- Outer bearing support of a walking robot's hip joint; it also holds the joint's angle sensor.
- Datum: the hip axis on the cheek's inner face, y up.
- Top plate: underside at y 41, 32 mm deep fore and aft. M2.5 screws come down at x ±12, and a 2.5 mm dowel at x 7 stands 4 mm deep in the cheek. All lie 2.5 mm out from the inner face.
- Ball bearing, from inside: 14 mm outside, 3.2 mm long behind a 15.6 mm flange.
- Potentiometer on the outer side: 12 mm body, 11 mm spigot 1.2 mm long, 1.3 mm peg 1.2 mm long at y −9.
- The thigh swings beside the inner face, from 30 degrees back to 95 forward. Beyond 26 mm from the axis it is too thick to pass the cheek.
- Four sensor and servo leads are tied to the rear edge near y 17.5.
- Bearing load: 70 N standing, 320 N in a knock.
- Needed: four a year.

The bearing and potentiometer share one axis from opposite sides, and that sets the section. A 13.99 mm seat, 3.5 mm deep, takes the bearing in a light press. Behind it a 1.5 mm shoulder, bored 11 mm, takes the potentiometer's spigot, which makes 5 mm in all.

I mill it from 6061-T6 plate: both faces first, then the holes in the top edge. Threads 7 mm deep take the M2.5 screws, with 1.25 mm of metal on each side.

The plate is 32 mm wide to match the top plate and ends 12 mm below the axis. Its lower corners have an 8 mm radius, so they reach only 17 mm from the axis, well inside the 26 mm allowed. Two 10 mm holes save weight, and the lower one lets a cable tie through to the rear edge. In a knock, 320 N on the 94 mm² beside the bearing is 3.4 MPa before bending, far from yield.

The part in build123d (millimetres):

```python
"""Hip cheek."""

import math
from collections import namedtuple
from build123d import *

Thread = namedtuple("Thread", "d pitch clear sink key")  # major diameter, pitch, clearance hole, ISO 10642 head, its key
M25 = Thread(2.5, 0.45, 2.9, 5.6, 1.5)
DRILL_POINT = 118
RUN_OUT = 3  # pitches that a blind hole is drilled past its thread
LEAD_IN = 0.3
PIN_PRESS = 0.01  # a dowel's fixed hole under its size; the m6 dowel adds 0.005
LIGHT_D = 10  # lightening holes
BEARING_PRESS = 0.01
CHEEK_T = 5
BEARING_D = 14
BEARING_SEAT = 3.5  # depth
BEARING_SEAT_D = BEARING_D - BEARING_PRESS
POT_SPIGOT_D = 11
POT_PEG_D, POT_PEG_R, POT_PEG_H = 1.5, 9, 1.2  # hole for the peg that clocks it, its distance from the axis, and the peg's length
PELVIS_D = 32  # fore and aft
DECK_Z = 41
HIP_CHEEK_END, HIP_CORNER = 12, 8
HIP_HOLES = (17.5, 32)
DECK_SCREW_X, DECK_THREAD = 12, 7
DECK_PIN_D = 2.5
DECK_PIN_IN = 4
CHEEK_PIN_X = 7
DOWN = (Align.CENTER, Align.CENTER, Align.MAX)


def point_of(d):
    return d / 2 / math.tan(math.radians(DRILL_POINT / 2))


def drilled(d, depth):
    """A blind hole that ends in the drill's point, at the current locations."""
    Cylinder(d / 2, depth, align=DOWN, mode=Mode.SUBTRACT)
    with Locations((0, 0, -depth)):
        Cone(0, d / 2, point_of(d), align=DOWN, mode=Mode.SUBTRACT)


def tapped(thread, depth):
    Cylinder(thread.d / 2, depth, align=DOWN, mode=Mode.SUBTRACT)
    drilled(thread.d - thread.pitch, depth + RUN_OUT * thread.pitch)


def reamed(d, depth):
    Cylinder(d / 2, depth, align=DOWN, mode=Mode.SUBTRACT)
    drilled(round(d - 0.2, 1), depth + 0.6)
    lead_in(d)


def lead_in(d):
    Cone(d / 2, d / 2 + LEAD_IN, LEAD_IN, align=DOWN, mode=Mode.SUBTRACT)


def outline(corners):
    """A closed outline through corners (x, y, radius)."""
    with BuildSketch() as sketch:
        Polygon(*[c[:2] for c in corners], align=None)
        for x, y, radius in corners:
            if radius:
                fillet(sketch.vertices().sort_by_distance((x, y, 0))[0], radius)
    return sketch.sketch


def strip(width, low, high, low_radius, high_radius):
    """Corners of a plate that runs along y."""
    return [(-width / 2, low, low_radius), (width / 2, low, low_radius), (width / 2, high, high_radius), (-width / 2, high, high_radius)]


def bearing_seat():
    """Bearing from the inner face, z = 0; the potentiometer and its peg from the outer one."""
    Hole(POT_SPIGOT_D / 2)
    with Locations(Rot(0, 180, 0)):
        Cylinder(BEARING_SEAT_D / 2, BEARING_SEAT, align=DOWN, mode=Mode.SUBTRACT)
        lead_in(BEARING_SEAT_D)
    with Locations((0, 0, CHEEK_T)):
        lead_in(POT_SPIGOT_D)
    with Locations((0, -POT_PEG_R, CHEEK_T)):
        drilled(POT_PEG_D, POT_PEG_H + 0.3)


def on_top_edge(xs, z):
    return [Pos(x, DECK_Z, z) * Rot(-90, 0, 0) for x in xs]


with BuildPart() as cheek:
    extrude(outline(strip(PELVIS_D, -HIP_CHEEK_END, DECK_Z, HIP_CORNER, 0)), amount=CHEEK_T)
    bearing_seat()
    with Locations(*[(0, y) for y in HIP_HOLES]):
        Hole(LIGHT_D / 2)
    with Locations(*on_top_edge((-DECK_SCREW_X, DECK_SCREW_X), CHEEK_T / 2)):
        tapped(M25, DECK_THREAD)
    with Locations(*on_top_edge([CHEEK_PIN_X], CHEEK_T / 2)):
        reamed(DECK_PIN_D - PIN_PRESS, DECK_PIN_IN)

result = cheek.part
```
